Two bars stand at the front corners of a robot's cabin and hold up its roof, one on each side.
- Floor plate and roof plate are 543 mm apart, each with a 5.5 mm hole on the bar's axis for an M5 screw.
- Heights from the floor plate: a shelf's tab with an M5 nut lies against the inboard face at 302 mm, and its screw comes through from outside.
- Two door frames, 2 mm thick, screw flat on the front face, 8 mm ahead of the axis, with M4 at 44, 230, 364 and 481 mm.
- A plastic tub stands 10 mm inboard of the axis.
- A person pushing the cabin sideways loads each bar with about 25 N at the top.
- 2,000 a year; one pattern for left and right is wanted.

Everything that touches this bar wants a flat face or a screw, so I use square aluminium bar, sawn to 543 mm. A 16 mm section puts the front face exactly 8 mm ahead of the axis and stays 2 mm clear of the tub.

Strength isn't the limit. Even as a free-standing post, 25 N × 543 mm gives 13.6 N m on 683 mm³, or 20 MPa.

Each end has an M5 thread 15 mm deep on the axis. The cross hole for the shelf is 5.5 mm and goes right through, as do the four M4 threads in the front face. All lie on the centre lines, so the same bar serves left and right. They are drilled in one jig, and nothing needs milling.

CAD program (CadQuery, mm):

```python
"""Front upright."""

import cadquery as cq

CLEAR = {3: 3.4, 4: 4.5, 5: 5.5, 6: 6.6, 8: 9}  # clearance holes, ISO 273 medium
TAP_DRILL = {3: 2.5, 4: 3.3, 5: 4.2, 6: 5, 8: 6.8}
TAP_DEPTH = {4: 11, 5: 15, 6: 15, 8: 20}
LINER_HEIGHTS = {"lower": 254, "upper": 185}
FLOOR_TOP = 470
SHELF_TOP = 790
ROOF_Z = 1013
UPRIGHT = 16
SHELF_SCREW_Z = 772
SILLS = {"lower": FLOOR_TOP, "upper": SHELF_TOP}
DOORS = tuple(SILLS)


def tapped_end(bar, face, size):
    """A blind tapped hole on the axis of the bar, running in from an end face."""
    return (
        bar.faces(face)
        .workplane(origin=(0, 0, 0))
        .cboreHole(TAP_DRILL[size], size, TAP_DEPTH[size], TAP_DEPTH[size] + 3)
    )


def fascia_screws(door):
    """Heights count from the sill."""
    return [44, LINER_HEIGHTS[door] - 24]


def upright_face_seats():
    return [(0, SILLS[door] + z - FLOOR_TOP) for door in DOORS for z in fascia_screws(door)]


length = ROOF_Z - FLOOR_TOP
bar = cq.Workplane("XY").box(UPRIGHT, UPRIGHT, length, centered=(True, True, False))
bar = tapped_end(bar, "<Z", 5)
bar = tapped_end(bar, ">Z", 5)

result = (
    bar.faces(">X")
    .workplane(origin=(0, 0, 0))
    .pushPoints([(0, SHELF_SCREW_Z - FLOOR_TOP)])
    .hole(CLEAR[5])
    .faces("<Y")
    .workplane(origin=(0, 0, 0))
    .pushPoints(upright_face_seats())
    .hole(4)
)
```
